A robot's shoulder has a sloping top with a service opening, and we need its cover. The top is a 170 mm round column cut at 20°, so the face is an oval about 181 long and 170 wide. A cross barrel cuts the oval off about 85 mm ahead of the column's axis.

Measured in the face from that axis, x uphill, the opening is an oval from x = -72 to 62, 126 wide. M4 threads, 8 mm deep, are at (-82, 0), (-61, ±51), (-7, ±76) and (71, ±34). The gasket is 0.5 mm thick when clamped. Cables bow close under the opening. People will lean on this cover and wipe it down, so no sharp edges or standing screw heads. It must keep out splash. Quantity: 300 a year.

A cover that people lean on and that must press a gasket evenly wants a stiff, flat rim. I mill it from 6061 plate, 7 mm thick. A casting would need its seat faced anyway, and this shape is flat.

The outline follows the oval, 181 by 169, and ends straight at x = 81 with 14 mm corners, just short of the barrel. The top edge is rounded to 3 mm. The M4 heads sit in counterbores on 2.5 mm of metal. Being 4 high, they end 0.5 below the surface, and M4×10 screws then reach 7 mm into the threads. The mouths of the seven counterbores and the cover's lower outer edge have a 0.3 mm chamfer, because a hand or a cloth meets them and the cutter would leave them sharp.

A round pocket, 124 across and 4 deep, takes weight out of the middle and gives the cables room. It leaves a 3 mm skin and stays clear of all seven screws.

The model, in CadQuery:

```python
"""Shoulder lid."""

import math
import cadquery as cq

CLEAR = {2: 2.4, 3: 3.4, 4: 4.5, 5: 5.5, 6: 6.6, 8: 9, 12: 13.5}
SINK = {3: 6.5, 4: 8}  # counterbores
COLUMN_R = 85
LID_SLOPE = 20
LID_T = 7
LID_FRONT = 81
LID_CORNER = 14
LID_EDGE = 3
LID_BREAK = 0.3  # chamfer of the lower outer edge and the counterbores' mouths
LID_HOLE_X = -5
LID_SEAT, LID_POCKET_D, LID_SKIN = 2.5, 124, 3
LID_SCREWS = [(-82, 0), *[(x, s * y) for x, y in ((-61, 51), (-7, 76), (71, 34)) for s in (-1, 1)]]


def lid_blank():
    """The column's slanted section, a circle drawn out along the slope and cut off at the barrel."""
    long = COLUMN_R / math.cos(math.radians(LID_SLOPE))
    front = cq.Workplane("XY", origin=(LID_FRONT, 0, 0)).box(40, 2 * COLUMN_R, LID_T, centered=(False, True, False))
    return (
        cq.Workplane("XY")
        .slot2D(2 * long, 2 * COLUMN_R - 1)
        .extrude(LID_T)
        .cut(front)
        .edges("|Z and >X")
        .fillet(LID_CORNER)
    )


lid = lid_blank()
lid = lid.faces(">Z").edges().fillet(LID_EDGE)
lid = lid.faces("<Z").edges().chamfer(LID_BREAK)
lid = lid.cut(cq.Workplane("XY", origin=(LID_HOLE_X, 0, 0)).circle(LID_POCKET_D / 2).extrude(LID_T - LID_SKIN))
lid = (
    lid.faces(">Z")
    .workplane(origin=(0, 0, LID_T))
    .pushPoints(LID_SCREWS)
    .cboreHole(CLEAR[4], SINK[4], LID_T - LID_SEAT)
)
lid = lid.faces(">Z").edges(cq.selectors.RadiusNthSelector(0)).chamfer(LID_BREAK)  # breaks each mouth

result = lid
```
